Upper half of a one-handed toy remote, 100,000 a year. Datum: stick axis, x toward the nose, heights from the remote's back.

The lower half meets it at height 15, from x -89.5 to 32, with rounded ends, 40 mm wide at the stick and 37 near the tail. Its lip stands 1.2 high, 0.85 inside the outer skin, from x -84 to 24.

The stick's dome has a radius of 13 about a pivot at height 22.3 and tilts 25° each way. Two oval keys, 14.6 across and 8.8 long, sit at x -23 and -34.8; their flanges end at height 27.0, their tops at 30.2. A lens 7.44 across and 3.04 long is pressed in at x -43.2. A nose key, 13 wide and 8.2 high, is centred at height 19.3.

The board's top, at 15.8, must be held down. Tapping screws 2 x 8 come from below, heads at 13.4, at (18, ±10), (-10, ±13.2) and (-79.5, 0). No slides, please.

The keys set the height of the face. At 29 mm with a 1.6 mm wall, its inside is 0.4 above their flanges, and the keys stand 1.2 proud. ABS gives a stiff shell and takes tapping screws.

Round the stick the face sinks into a dish 1.4 deep. Its 25.4 mm opening clears the dome by 0.3 mm, yet is narrower than the dome, so the stick can't be pulled out. The oval key openings have 0.2 mm of play all round, while the lens slot is 7.4 x 3.0, for a press fit.

Four screw posts reach down to the board and clamp it; a fifth closes the tail. Their bores start at 1.66 mm, and the screws enter them by 5.6 mm, point included.

A rebate takes the lower half's lip with 0.08 mm of play, and a stay on each side stands behind it. The nose key's opening is a notch that runs out at the seam. With that, all openings form between core and cavity, without slides.

The model, in CadQuery:

```python
"""Remote top."""

import math
import cadquery as cq

END_LEAN = 0.0012
R_WALL, R_SEAM, R_FACE = 1.6, 15, 29
R_NOSE, R_TAIL, R_DOMES = 32, -89.5, (22, 19)
R_TOP = ((R_TAIL, 18.4, 11.5, 3, 0.03), (-55, 19.3, 13.4, 3.2, 0.03), (-44, 19.6, 14.6, 3.5, 0.03), (-25, 19.9, 15.6, 4, 0.03), (0, 20, 16, 4.2, 0.03),
         (R_NOSE, 20, 16, 4.2, 0.03))
R_BOTTOM = tuple((x, half, 16.5, 4.5, lean) for x, half, _, _, lean in R_TOP)
LIP_X0, LIP_X1, LIP_H, LIP_IN, LIP_PLAY, LIP_STAY_X = -84, 24, 1.2, 0.85, 0.08, -51  # the bottom's lip enters a rebate in the top
WELL_D, WELL_MOUTH_D, WELL_DEEP = 30, 25.4, 1.4
R_BOARD_Z, R_BOARD_T = 14.6, 1.2
R_BOARD_TOP = R_BOARD_Z + R_BOARD_T
FACE_KEYS_X = (-23, -34.8)
FACE_KEY_W = 14.6
FACE_KEY_L = 8.8
NOSE_KEY_W = 13
NOSE_KEY_H = 8.2
NOSE_KEY_X = 26.4
NOSE_KEY_Z = R_SEAM + 0.2 + NOSE_KEY_H / 2
LENS_X, LENS_W, LENS_L = -43.2, 7.4, 3
KEY_PLAY = 0.2
BOARD_SCREWS, TAIL_SCREW = ((18, 10), (18, -10), (-10, 13.2), (-10, -13.2)), (-79.5, 0)
SCREW_D, SCREW_L, SCREW_SEAT_Z = 2, 8, 13.4
BAY_X0 = -68


def even(rows, count, lead=3):
    """Rows at even steps of their first values, on curves that pass through the given ones and never overshoot."""
    steps = [math.dist(a[:lead], b[:lead]) for a, b in zip(rows, rows[1:])]
    rates = [[(v - u) / h for u, v in zip(a, b)] for a, b, h in zip(rows, rows[1:], steps)]
    slopes = [rates[0], *([2 * p * q / (p + q) if p * q > 0 else 0 for p, q in zip(a, b)] for a, b in zip(rates, rates[1:])), rates[-1]]
    out = []
    for i in range(count):
        s, k = i * sum(steps) / (count - 1), 0
        while k < len(steps) - 1 and s > steps[k]:
            s, k = s - steps[k], k + 1
        t, h = s / steps[k], steps[k]
        out.append([(1 + 2 * t) * (1 - t) ** 2 * a + t * (1 - t) ** 2 * h * p + t * t * (3 - 2 * t) * b + t * t * (t - 1) * h * q
                    for a, b, p, q in zip(rows[k], rows[k + 1], slopes[k], slopes[k + 1])])
    return out


def neighbours(rows):
    return [(rows[max(k - 1, 0)], rows[min(k + 1, len(rows) - 1)]) for k in range(len(rows))]


def arch(half, high, n, lean, count=16):
    """Points (across, up) at even steps on a superellipse whose sides lean in. The skirt runs one step past its feet."""
    lean = min(lean * high, 0.5 * half)
    turns = [k * math.pi / 400 for k in range(401)]
    rise = [math.sin(t) ** (2 / n) if 0 < k < 400 else 0 for k, t in enumerate(turns)]
    fine = [((half - lean * r) * math.copysign(abs(math.cos(t)) ** (2 / n), math.cos(t)), high * r) for t, r in zip(turns, rise)]
    run = [0]
    for a, b in zip(fine, fine[1:]):
        run.append(run[-1] + math.dist(a, b))
    step, points = run[-1] / count, [fine[0]]
    for k in range(1, count):
        i = sum(r <= k * step for r in run) - 1
        points.append(tuple(a + (b - a) * (k * step - run[i]) / (run[i + 1] - run[i]) for a, b in zip(fine[i], fine[i + 1])))
    points.append(fine[-1])
    foot = half + step * (half - points[1][0]) / points[1][1] * 0.6
    return [(foot, -step), *points, (-foot, -step)]


def closed_arch(points):
    points = [cq.Vector(*p) for p in points]
    curve = cq.Edge.makeSpline(points, parameters=[float(k) for k in range(len(points))])
    return cq.Wire.assembleEdges([curve, cq.Edge.makeLine(points[-1], points[0])])


def hull(rows, side, wall, domes, count, at):
    """A smooth half body along X, above (side 1) or below the seam, that runs a little past it. With wall: the room inside. domes: how deep each end is rounded."""
    rows = list(rows)
    for way, depth in zip((1, -1), domes):
        rows = rows[::way]
        rows = [(rows[0][0] + way * depth, *rows[0][1:]), *rows[1:]][::way]
    rows = [(x, half - wall * math.hypot(1, (b[1] - a[1]) / (b[0] - a[0]), lean), high - wall * math.hypot(1, (b[2] - a[2]) / (b[0] - a[0])), n, lean)
            for (x, half, high, n, lean), (a, b) in zip(rows, neighbours(rows))]
    for way, depth in zip((1, -1), domes):
        (x, half, high, n, lean), *rest = rows[::way]
        end = [(x - way * (depth - wall) * math.sqrt(1 - f * f), half * f, high * f, n, lean) for f in (0.15, 0.3, 0.45, 0.6, 0.72, 0.83, 0.92, 0.98, 1)]
        rows = (end + rest)[::way]
    return cq.Solid.makeLoft([closed_arch([(x * (1 - END_LEAN * z), y, side * z) for y, z in arch(*size)]).moved(at) for x, *size in even(rows, count)])


def block(x0, x1, y0, y1, z0, z1):
    return (
        cq.Workplane("XY")
        .box(abs(x1 - x0), abs(y1 - y0), abs(z1 - z0), centered=False)
        .translate((min(x0, x1), min(y0, y1), min(z0, z1)))
    )


def post(x, y, z0, z1, d, draft):
    """A round post of diameter d at z0 that narrows by its draft toward z1."""
    length = z1 - z0
    top_radius = d / 2 - length * math.tan(math.radians(draft))
    return cq.Workplane(obj=cq.Solid.makeCone(d / 2, top_radius, length, cq.Vector(x, y, z0)))


def pad(width, length, radius, z0, z1, draft=1.0):
    """A block with round corners, of that size at z0, that narrows by its draft toward z1."""
    less = abs(z1 - z0) * math.tan(math.radians(draft))
    start, end = (
        cq.Sketch().rect(width - 2 * inset, length - 2 * inset).vertices().fillet(radius - inset).reset()
        for inset in (0, less)
    )
    return (
        cq.Workplane("XY", origin=(0, 0, z0))
        .placeSketch(start, end.moved(cq.Location((0, 0, z1 - z0))))
        .loft(ruled=True)
    )


def wand(side, wall=0.0):
    """The solid top (side 1) or bottom shell of the remote, or with wall the room in it. Face and back are flat."""
    flat = (R_FACE if side > 0 else 0) - side * wall
    body = hull(R_TOP if side > 0 else R_BOTTOM, side, wall, R_DOMES, 40, cq.Location((0, 0, R_SEAM)))
    return cq.Workplane(obj=body).intersect(block(-99, 99, -30, 30, flat, R_SEAM - side * wall / 20))


def seam_band(wall, high, more=0.0):
    """What lies inside that wall just above the seam, along the lip and so much more at each end."""
    return wand(1, wall).intersect(block(LIP_X0 - more, LIP_X1 + more, -30, 30, R_SEAM, R_SEAM + high))


def stick_well(wall):
    """The dish round the stick; with wall, the dish's underside."""
    mouth, lip = WELL_MOUTH_D / 2, R_FACE - WELL_DEEP
    return (
        cq.Workplane("XZ")
        .polyline([(0, lip - wall), (mouth + wall / 4, lip - wall), (WELL_D / 2 + wall / 4, R_FACE - wall), (WELL_D / 2 + wall / 4, R_FACE + 1), (0, R_FACE + 1)])
        .close()
        .revolve(360, (0, 0, 0), (0, 1, 0))
    )


def nose_notch():
    top = NOSE_KEY_Z + NOSE_KEY_H / 2 + KEY_PLAY
    return pad(12, NOSE_KEY_W + 2 * KEY_PLAY + 0.2, 0.5, R_SEAM, top).translate((NOSE_KEY_X + 5.3, 0, 0))


def face_openings():
    """For the stick, the two keys and the lens."""
    stick = (
        cq.Workplane("XY", origin=(0, 0, R_FACE - WELL_DEEP - R_WALL - 0.3))
        .circle(WELL_MOUTH_D / 2)
        .extrude(R_WALL + 0.5)
    )
    slots = (
        cq.Workplane("XY", origin=(0, 0, R_FACE - R_WALL - 0.3))
        .pushPoints([(x, 0) for x in FACE_KEYS_X])
        .slot2D(FACE_KEY_W + 2 * KEY_PLAY, FACE_KEY_L + 2 * KEY_PLAY, 90)
        .pushPoints([(LENS_X, 0)])
        .slot2D(LENS_W, LENS_L, 90)
        .extrude(R_WALL + 0.6)
    )
    return stick.union(slots)


def make_remote_top():
    screws = [*BOARD_SCREWS, TAIL_SCREW]
    room = wand(1, R_WALL).cut(stick_well(R_WALL - 0.2))
    for x, y in screws:
        room = room.cut(post(x, y, R_BOARD_TOP, R_FACE, 4, -0.7))
    for way in (1, -1):
        room = room.cut(pad(1.2, 6, 0.3, R_FACE, R_SEAM + 0.2, 0.6).translate((LIP_STAY_X, way * 19.3, 0)))  # stays behind the lip

    rebate = seam_band(LIP_IN - LIP_PLAY, LIP_H + 0.2, LIP_PLAY).cut(wand(1, R_WALL + 2 * LIP_PLAY))

    shell = wand(1).cut(room).cut(rebate).cut(stick_well(0)).cut(nose_notch())
    for x, y in screws:
        top = SCREW_SEAT_Z + SCREW_L + 0.8 if x < BAY_X0 else R_FACE - 4
        shell = shell.cut(post(x, y, R_BOARD_TOP - 1, top, 0.8 * SCREW_D + 0.08, 0.5))
    return shell.cut(face_openings())


result = make_remote_top()
```
